Requirements for a cap that turns with a vacuum drive's shaft, holds its front bearing and keeps falling deposits off it. Distances run forward from the front face of the bearing's inner ring.

- Bearing 10 × 26 × 8 mm: touch the inner ring only, 15.1 mm across; the outer ring stands still.
- Fixed tube round the bearing: 40 mm outside, ends at 3.4 mm; no contact.
- Shaft: just under 10 mm up to 18.4 mm, with a flat 4.5 mm from the axis, 9 mm long, centred at 11.5 mm.
- From 19 mm on, the shaft belongs to the customer's arm.
- It carries no torque, and turns at 75 rpm in vacuum.
- Comes off with a hand tool when the bearing is serviced.
- Not above 45 mm across. 200 a year.

A small hub does the holding and a large disc does the covering. The hub is 14.5 mm across, so it meets only the inner ring, and 4 mm long. That puts the disc 0.6 mm in front of the tube's end. The disc has the tube's 40 mm diameter, so the narrow gap is the only way to the bearing from the front. It is 15 mm thick and ends at 19 mm, where the arm's part of the shaft begins.

With no torque to carry, one M4 set screw on the shaft's flat is enough. The flat stops the cap from turning and keeps the screw's mark below the fitting diameter, so the cap still slides off. The radial hole is opened to 4.5 mm for its outer 5.5 mm; only the inner part is threaded, and a 10 mm screw ends below the surface.

The cap is turned from 304. Hub, outside and reamed bore come from one chucking, so the gap runs true.

The model, in build123d:

```python
"""End cap.

z runs forward from the disc's rear face, which lies 4 mm in front of the bearing's inner ring, where the brief's distances start.
"""

import math
from build123d import *

CLEAR = {2.5: 2.9, 3: 3.4, 4: 4.5, 6: 6.6}
NOSE = (10, 26, 8, 15.1)
NOSE_AT = 158
CAP_AT, CAP_LONG, CAP_HUB_D, CAP_SCREW_Z, CAP_SCREW, CAP_FLAT = 170, 15, 14.5, 7.5, 10, (4.5, 9)  # disc, hub, set screw and the shaft's flat
TUBE_D = 40
TUBE_SEAM = 0.9
CAP_HUB = CAP_AT - NOSE_AT - NOSE[2]
CAP_OUTSIDE = [(CAP_HUB_D, -CAP_HUB, 0.3), (CAP_HUB_D, 0), (TUBE_D, 0, TUBE_SEAM), (TUBE_D, CAP_LONG, 0.6)]
CAP_INSIDE = [(NOSE[0], -CAP_HUB, 0.4), (NOSE[0], CAP_LONG, 0.3)]


def polar(r, angle):
    return r * math.cos(math.radians(angle)), r * math.sin(math.radians(angle))


def radial(angle, r, z, offset=0):
    """A plane that faces outward at that angle, r from the axis; its x runs along the axis."""
    out, across = Vector(*polar(1, angle)), Vector(*polar(1, angle + 90))
    return Plane(out * r + across * offset + Vector(0, 0, z), x_dir=(0, 0, 1), z_dir=out)


def chamfered(corners):
    """For each corner of a closed turned outline, its one or two points (diameter, z)."""
    spots = [Vector(d / 2, z) for d, z, *_ in corners]
    points = []
    for k, (here, corner) in enumerate(zip(spots, corners)):
        beside = (spots[k - 1], spots[(k + 1) % len(spots)])
        ends = [here + (other - here).normalized() * corner[2] for other in beside] if len(corner) > 2 else [here]
        points.append([(2 * end.X, end.Y) for end in ends])
    return points


def closed(outside, bore=()):
    """The corners all round a half section; a blind or missing bore closes on the axis."""
    bore = list(bore) or [(0, outside[0][1]), (0, outside[-1][1])]
    before = [(0, outside[0][1]), (0, bore[0][1])] if bore[0][1] > outside[0][1] else []
    after = [(0, bore[-1][1]), (0, outside[-1][1])] if bore[-1][1] < outside[-1][1] else []
    return list(outside) + (before + bore + after)[::-1]


def half_section(outside, bore=()):
    with BuildSketch(Plane.XZ) as section:
        Polygon(*[(d / 2, z) for pair in chamfered(closed(outside, bore)) for d, z in pair], align=None)
    return section.sketch


with BuildPart() as cap:
    revolve(half_section(CAP_OUTSIDE, CAP_INSIDE), axis=Axis.Z)
    with Locations(radial(0, TUBE_D / 2, CAP_SCREW_Z)):
        CounterBoreHole(4 / 2, CLEAR[4] / 2, TUBE_D / 2 - CAP_FLAT[0] - CAP_SCREW, TUBE_D / 2)

result = cap.part
```
